Three joints of a welding robot carry a zero-setting gauge: a steel cartridge with a 4 mm bore that a setting pin passes through. Between settings the bore must stay free of spatter and grinding dust. Please design its closure.

Take the outer face of the cartridge's collar as zero. The collar is 26 mm in diameter. Above it stands a male M20 × 1 thread from 2 to 11 mm, where the cartridge ends. The closure should seat on the collar and stay within its diameter. Nothing limits its height up to 25 mm. It carries no load beyond its own tightening and the odd knock, and comes off whenever the joint is zeroed. We need 1,200 a year.

A screwed cup does the job without another seal or fastener. It is 24 mm in diameter, so it stays 1 mm inside the collar's edge all round, and it leaves a 2 mm wall outside the M20 thread.

The female thread runs 14 mm from the mouth, past the end of the male thread, so the rim reaches the collar before the thread runs out. The cavity is 15.5 mm deep and clears the cartridge's end by 4.5 mm. A solid 2.5 mm end wall takes knocks, and the outer edges are chamfered.

The cap is round throughout, so it is turned from bar and tapped. Free-cutting steel 11SMnPb30 suits the fine thread and the small cuts; zinc plating protects it from damp.

CAD program (CadQuery, mm):

```python
"""Gauge cartridge cap. Its mouth is at z = 10, on the collar's outer face (the brief's zero); z = 0 is the collar's underside."""

import cadquery as cq

# Gauge cartridge
d = 26
collar = 10
thread = 20
floor = 25.5
length = 28

FINE_PITCH = 1

core = thread - FINE_PITCH

# Corners (diameter, z)
gauge_cap_profile = [
    (d - 3, collar),
    (d - 2, collar + 1),
    (d - 2, length - 1),
    (d - 4, length),
    (0, length),
    (0, floor),
    (core, floor),
    (core, floor - 1.5),
    (thread, floor - 1.5),
    (thread, collar),
]

result = (
    cq.Workplane("XZ")
    .polyline([(diameter / 2, z) for diameter, z in gauge_cap_profile])
    .close()
    .revolve(360, (0, 0, 0), (0, 1, 0))
)
```
